Two gearboxes in a cleaning robot, for the main brush and the side brush, end in the same gear and shaft: 120,000 a year.

Heights are from the case's outer face, along the axis.

- Driving pinion: 13 teeth, module 0.6, 20°, shift +0.3, 15.9 mm away. Teeth are available from 7.5 to 13.5 mm. From 2.5 to 7.5 mm the same gear has a wheel 24.2 mm across, which leaves 3.8 mm of radius about this axis.
- Supports: −3 to 2 mm and 14 to 19 mm. One box has ball bearings with a 6 mm bore and an inner ring 8.2 mm across; the other has plain bores that taper from 6.25 to 6.1 mm, the lower one running on to −4.2 mm.
- Driven part: a socket from −12 to −4.5 mm, 5.9 mm round with two flats 4.5 mm apart at its mouth, narrowing to 5.74 and 4.34 mm at −12 mm, held by a 2.2 mm thread-forming screw on the axis.

The worst torque is 0.4 N m, with the side brush stalled. The boxes are greased; hair and dust stay outside.

Gear and shaft are one moulding, so no joint between them can slip. The centres call for 2 × 15.9 / 0.6 − 13 = 40 teeth, with a shift of −0.3 to match the pinion.

At stall the teeth carry 0.4 / 0.012 = 33 N. The flats are the weak section: taken as a 4.4 mm round with the screw's hole in it, they see about 25 MPa of shear. Glass-filled nylon bears that; an unfilled plastic would twist further.

The journals are 6.03 mm, a light press in the ball bearings' rings that still turns freely in the plain bores. Collars of 7.2 and 7.4 mm set the shaft's place endways; on ball bearings they touch only the inner rings. A bearing of this size wants a shoulder of about 7.2 mm, for its ring's rounded corner can reach 6.6 mm: a 6.7 mm collar with draft would come down to 6.57 mm there and could miss the ring's flat face. The lower collar is therefore a straight 7.2 mm, which still clears the wheel beside it by 0.2 mm.

A solid 6 mm shaft would sink as it cools. A 2.8 mm core from the top, narrowing to 2.4 mm, leaves walls of 1.5 to 1.8 mm in the shaft, 2.4 mm in the lower collar and up to 2.9 mm in the gear's hub, and the 1.75 mm screw hole comes from the other end. A 1.5 mm plug stays between them. A groove in the gear's face leaves a 2 mm web.

The model, in CadQuery:

```python
"""Output gear."""

from math import acos, cos, degrees, pi, radians, sin, tan
import cadquery as cq

DRAFT = 0.6
SMALL_PILOT = 1.75
GRIP = 0.06  # interference of a bearing's outer ring in a plastic case; this shaft takes half as much in the inner ring
MODULE, SHIFT, BACKLASH = 0.6, 0.3, 0.1
OUTPUT_TEETH = 40
FACE = 5
CASE_WALL = 2
CASE_H = 14
AXLE_D, AXLE_FLATS, AXLE_END, AXLE_DRIVE = 6, 4.4, -12, 7.5
BEARING_W = 5
SEAT_L = 3  # the straight part of a bearing's seat; the rest is its lead-in


def teeth(count, shift, start, height):
    """A 20 degree involute gear, with a tooth on +x."""
    angle, pitch_r = radians(20), MODULE * count / 2
    base, tip, root = pitch_r * cos(angle), pitch_r + MODULE * (0.95 + shift), pitch_r - MODULE * (1.25 - shift)
    involute = lambda r: tan(acos(base / r)) - acos(base / r)
    at_base = (MODULE * (pi / 2 + 2 * shift * tan(angle)) - BACKLASH / 2) / (2 * pitch_r) + involute(pitch_r)
    half = lambda r: degrees(at_base - involute(max(r, base)))
    middle = (pitch_r + tip + root) / 3
    outline = cq.Workplane("XY", origin=(0, 0, start)).moveTo(*polar(root, -half(root)))
    for k in range(count):
        a, b = 360 * k / count, 360 * (k + 1) / count
        outline = (
            outline.threePointArc(polar(middle, a - half(middle)), polar(tip, a - half(tip)))
            .lineTo(*polar(tip, a + half(tip)))
            .threePointArc(polar(middle, a + half(middle)), polar(root, a + half(root)))
            .lineTo(*polar(root, b - half(root)))
        )
    return outline.close().extrude(height)


def polar(r, angle):
    return r * cos(radians(angle)), r * sin(radians(angle))


def post(d, start, end):
    return cq.Workplane("XY", origin=(0, 0, start)).circle(d / 2).extrude(end - start)


def turned(profile):
    """Revolves (radius, height) points about the upright axis."""
    return cq.Workplane("XZ").polyline(profile).close().revolve(360, (0, 0, 0), (0, 1, 0))


HIGH = CASE_H - 0.5 - FACE
TOP = CASE_H + BEARING_W - 0.5

drive = AXLE_END + AXLE_DRIVE
gear = teeth(OUTPUT_TEETH, -SHIFT, HIGH, FACE)
gear = gear.cut(turned([(4, HIGH + FACE), (9, HIGH + FACE), (8.8, HIGH + 2), (4.2, HIGH + 2)]))
gear = gear.union(post(7.4, HIGH + FACE, CASE_H - 0.05))
gear = gear.union(post(7.2, CASE_WALL + 0.05, HIGH))  # no draft: a full shoulder for the bearing's inner ring, 0.2 clear of the wheel beside it

seat, lo, top = AXLE_D / 2 + GRIP / 4, CASE_WALL - SEAT_L, CASE_H + SEAT_L  # two 686 bearings
gear = gear.union(turned([(0, drive), (seat - 0.1, drive), (seat, lo), (seat, top), (seat - 0.15, TOP), (0, TOP)]))

# the drive end: a drafted shaft with two flats
r, flat = (AXLE_D - 0.2) / 2, AXLE_FLATS / 2
draw = AXLE_DRIVE * tan(radians(DRAFT))
flats = (
    cq.Workplane("YZ")
    .polyline([(-flat, drive), (flat, drive), (flat - draw, AXLE_END), (draw - flat, AXLE_END)])
    .close()
    .extrude(AXLE_D, both=True)
)
gear = gear.union(turned([(0, drive), (r, drive), (r - draw, AXLE_END), (0, AXLE_END)]).intersect(flats))

gear = gear.cut(post(SMALL_PILOT, AXLE_END, AXLE_END + 9))
bottom = AXLE_END + 10.5
gear = gear.cut(turned([(0, TOP), (1.4, TOP), (1.4 - (TOP - bottom) * tan(radians(DRAFT)), bottom), (0, bottom)]))

result = gear
```
